- Spindle of a drone's outrunner motor. It ties the turning bell to the bearings, and centres the propeller.
- Heights count upward from the motor's mounting face.
- Two ball bearings, 12 mm bore, lie from −2 to 4 and from 14.5 to 20.5, with a loose spacer between their inner rings.
- The bell's hub, bored 11.97 mm, runs from 20.5 to 32. It rests on the upper inner ring.
- The propeller's yoke sits on the bell at 32. It is 16 mm thick in the middle, with a 16 mm bore to be centred.
- Rings, spacer and hub must be clamped as one stack, from below.
- Thrust: up to 165 N upward. The 6 N m of torque goes straight from bell to yoke.
- Up to 4,400 rpm, in spray; 240 needed yearly.

The thrust pulls the bell upward, away from the bearings, so a press fit alone shouldn't carry it. A head on top of the shaft holds the bell down positively. It is 2 mm thick and 15.95 mm wide, so it also centres the yoke's 16 mm bore.

Below the head the shaft is a plain 12 mm all the way. The bell's 11.97 mm bore gives 0.03 mm of press, and the bearings share the same diameter, which is ground after turning. Stainless 303 turns easily and needs no coating that would spoil the fit.

An M8 thread, 13 mm deep, takes a screw and washer from below. The shaft ends at −1.7, which is 0.3 mm short of the lower ring's face. The washer therefore clamps the rings and not the shaft's end. Round the thread, 63 mm² remain, and 165 N of thrust adds under 3 MPa there.

CAD program (FreeCAD, mm):

```python
"""Motor shaft."""

import FreeCAD as App
import Part
from FreeCAD import Vector

EDGE = 0.5  # lead-in chamfers
PITCH = {3: 0.5, 4: 0.7, 5: 0.8, 6: 1, 8: 1.25}
BEARING_BORE = 12
BELL_TOP = 32
SHAFT_HEAD_D, SHAFT_HEAD, SHAFT_END, SHAFT_THREAD = 16, 2, -1.7, 13


def broken(points):
    """Corners of a half section that is given as (diameter, height) or (diameter, height, chamfer)."""
    corners, out = [Vector(p[0] / 2, 0, p[1]) for p in points], []
    for k, point in enumerate(points):
        here, others = corners[k], (corners[k - 1], corners[(k + 1) % len(points)])
        out += [here + (other - here).normalize() * point[2] for other in others] if len(point) == 3 else [here]
    return out


def half_section(points):
    corners = broken(points)
    return Part.Face(Part.makePolygon(corners + corners[:1]))


def hole(at, along, d, depth):
    return Part.makeCylinder(d / 2, depth, at, along)


def tapped(at, along, d, depth):
    """A blind thread, drilled three pitches deeper."""
    thread = hole(at, along, d, depth)
    drill = hole(at, along, d - PITCH[d], depth + 3 * PITCH[d])
    return thread.fuse(drill).removeSplitter()


SHAFT = [(0, SHAFT_END), (BEARING_BORE, SHAFT_END, EDGE), (BEARING_BORE, BELL_TOP), (SHAFT_HEAD_D - 0.05, BELL_TOP),
         (SHAFT_HEAD_D - 0.05, BELL_TOP + SHAFT_HEAD, EDGE), (0, BELL_TOP + SHAFT_HEAD)]

shaft = half_section(SHAFT).revolve(Vector(0, 0, 0), Vector(0, 0, 1), 360)
shaft = shaft.cut(tapped(Vector(0, 0, SHAFT_END), Vector(0, 0, 1), 8, SHAFT_THREAD))

result = shaft.removeSplitter()
Part.show(result)
```
